We need a seal between a robot's hull and its hinged cover, against dust and splashing water (IP54). It will be opened for every battery change.

Datum is the middle of the hull's flat rim. The end walls are 3 mm thick, with their outsides at x=±261. The side plates' tops reach from y=±222 to ±230. Solid posts fill the corners between them.

The cover's edge is 3.4 wide. Its outer line is at x=±260.8 and y=±227.8, with corner radii of 14 in front and 8 at the rear. Shut, it stops 3.7 mm above the rim. Hinges hold the front, and two latches at the rear can pull about 35 N each.

Sun heats the cover, and the seal must spring back after weeks shut. 300 a year.

The latches are weak, so the seal must be soft. Closed-cell EPDM foam, 5 mm thick, is squeezed to 3.7, about a quarter, and pushes back with some 20 kPa. The cover's edge touches it over 1.94 m × 3.4 mm, which makes 130 N. The hinges take half, and each latch 33 N.

It is one closed frame, cut from sheet with a rule die. A strip would be cheaper in foam, but its joint would be the first place to leak.

The frame is 6 wide. Along the sides that leaves more than 1 mm on either side of the cover's edge for a cover that sits a little off. Its outside measures 522 x 458, and its corners follow the cover's, 14 in front and 8 behind. On the end walls only half of its width is supported, but that half lies under the cover's edge. It is glued to the rim.

The model, in FreeCAD:

```python
"""Cover gasket."""

import FreeCAD as App
import Part
from FreeCAD import Vector

HULL_X = 261  # to the outside of the end walls
COVER_Y = 228
COVER_CORNERS = (14, 8)
GASKET_T = 5
GASKET_W = 6


def rounded_plate(inset):
    """The gasket's outline moved in by inset, as a solid plate."""
    x, y = HULL_X - inset, COVER_Y + 1 - inset
    plate = Part.makeBox(2 * x, 2 * y, GASKET_T, Vector(-x, -y, 0))
    for side, radius in zip((1, -1), COVER_CORNERS):
        corners = [e for e in plate.Edges
                   if e.BoundBox.ZLength > GASKET_T / 2 and abs(e.CenterOfMass.x - side * x) < 0.01]
        plate = plate.makeFillet(radius - inset, corners)
    return plate


gasket = rounded_plate(0).cut(rounded_plate(GASKET_W))

result = gasket
Part.show(result)
```
